- Closes each end of a magnet rotor and offers metal that can be drilled away to balance it.
- Shaft seat: 15.03 mm, steel. At the front it begins at a 17 mm collar, 3 mm before the rotor core. At the rear it runs 4 mm past the rotor core.
- Rotor: magnets to 28.4 mm diameter, under a bandage of 29 mm. North and south poles alternate round the rim, and the disc touches their ends, so it must not short the magnets.
- The finished rotor is slid through a stator bore of 30 mm.
- Speed 3,000 rpm. The disc must stay tight on the shaft when the rotor is 100 °C warmer than at assembly.
- Two per motor, 2,000 a year.

A steel disc would lead the field from pole to pole, so the metal must be non-magnetic. Brass is, and it is dense, so small drillings correct much imbalance. It also turns quickly from bar.

The outside is 28.4 mm, level with the magnets. It covers their ends and stays inside the bandage's diameter, so the disc passes the stator bore with 0.8 mm a side.

Brass grows more than steel. Over 100 °C a 15 mm bore opens by about 15 × 9 × 10⁻⁶ × 100 = 0.014 mm against the shaft. The bore is reamed to 14.98 mm, which is 0.05 mm tight when cold and still 0.036 mm when hot. No key or glue is needed.

A thickness of 3 mm fills the seat between the collar and the core, and fits the 4 mm of seat behind the core. Both faces and their chamfers are alike, so the same disc serves either end.

The model, in FreeCAD:

```python
"""Balancing disc."""

import FreeCAD as App
import Part
from FreeCAD import Vector

EDGE = 0.3
CORE_BORE = 15
MAGNET_D = 28.4
DISC_T = 3
DISC_BORE = CORE_BORE - 0.02  # reamed undersize, so that the brass stays tight on a hot rotor

disc = Part.makeCylinder(MAGNET_D / 2, DISC_T).cut(Part.makeCylinder(DISC_BORE / 2, DISC_T))
rims = [e for e in disc.Edges if isinstance(e.Curve, Part.Circle)]
disc = disc.makeChamfer(EDGE, rims)

result = disc
Part.show(result)
```
